Three a year are needed of the tube that surrounds an absorber's moving mass. It holds two magnetic rubber rings and carries up to 0.23 mWb of flux between them.

Heights are from the tube's foot. Each ring is 36.58 mm outside and 11.43 mm long. One lies at 2.03 to 13.46 mm, the other at 19.05 to 30.48 mm. Each goes in dry from its own end, must stop at its depth without a gauge, and is then bonded to the bore. Between the rings, moving parts and two cables reach a radius of 17.4 mm.

The foot fits over a plastic spigot 36.28 mm across and 1.27 mm high. Screw heads round the outside leave a circle of 42.9 mm. A spanner works above the tube, so stay below 32.0 mm. The axial load is 122 N either way, indoors and dry, at up to about 75 °C.

The tube must conduct flux and locate two rings, so I turn it from 11SMnPb30 bar and leave it bare for the adhesive.

The outside is 41.66 mm, inside the screw heads' circle. With a 36.63 mm bore the wall is 2.5 mm and its section 309 mm²; 0.23 mWb gives 0.74 T, well short of saturation. The bore leaves the rings 0.05 mm of play on diameter, enough to slide in dry and still be centred.

Between the seats stands a shoulder of 35.0 mm bore, from 13.46 to 19.05 mm. Each ring stops on its 0.8 mm step, and the cables pass inside its 17.5 mm radius. The shoulder's edges have 0.15 mm chamfers.

The tube is 31.75 mm long, covering the upper ring and staying below the spanner. End chamfers of 0.3 mm lead the rings in. The outside, rim, upper seat and shoulder are cut in one chucking; the foot and lower seat follow in soft jaws.

CAD program (build123d, mm):

```python
"""Outer cylinder. Steel tube that returns the flux, with a seat for a pad bored from each end. Lower end at z = 0."""

from build123d import *

INCH = 25.4
PAD_D = 1.44 * INCH
PAD_H = 0.45 * INCH
PAD_PROUD = 0.05 * INCH  # the upper pad stands this far above its pole
PAD_LIFT = 0.03 * INCH  # the lower pad clears the frame's spigot, over which it sinks 0.3 at full stroke
LAND_PLAY = 0.05  # on the diameter, where narrow lands centre each pad in the bore and on its pole; they give if it is cast large
CYLINDER_D = 1.64 * INCH
CYLINDER_H = 1.25 * INCH
CYLINDER_BORE = PAD_D + LAND_PLAY
CYLINDER_CHAMFER = 0.3
SHOULDER_BORE = 35.0  # between the pads' seats; each pad stops on it
SHOULDER_CHAMFER = 0.15
POLE_H = 0.2 * INCH
GROOVE_H = 0.7 * INCH
BOBBIN_H = 2 * POLE_H + GROOVE_H
BOBBIN_SUNK = 0.1 * INCH  # upper pole below the cylinder's rim
FLANGE_H = 0.15 * INCH
BOBBIN_TOP = FLANGE_H + CYLINDER_H - BOBBIN_SUNK
BOBBIN_Z = BOBBIN_TOP - BOBBIN_H
LOWER_PAD_Z = BOBBIN_Z + PAD_LIFT
LOWER_PAD_TOP = LOWER_PAD_Z + PAD_H
UPPER_PAD_TOP = BOBBIN_TOP + PAD_PROUD
UPPER_PAD_Z = UPPER_PAD_TOP - PAD_H
LOWER_SEAT_H = LOWER_PAD_TOP - FLANGE_H  # from the cylinder's foot to its shoulder
UPPER_SEAT_H = FLANGE_H + CYLINDER_H - UPPER_PAD_Z  # from its rim

with BuildPart() as cylinder:
    with BuildSketch():
        Circle(CYLINDER_D / 2)
        Circle(CYLINDER_BORE / 2, mode=Mode.SUBTRACT)
    extrude(amount=CYLINDER_H)
    chamfer(cylinder.edges().filter_by(GeomType.CIRCLE), CYLINDER_CHAMFER)
    with BuildSketch(Plane.XY.offset(LOWER_SEAT_H)):
        Circle(CYLINDER_BORE / 2)
        Circle(SHOULDER_BORE / 2, mode=Mode.SUBTRACT)
    extrude(amount=CYLINDER_H - UPPER_SEAT_H - LOWER_SEAT_H)
    chamfer(cylinder.edges().filter_by(GeomType.CIRCLE).group_by(SortBy.RADIUS)[0], SHOULDER_CHAMFER)

result = cylinder.part
```
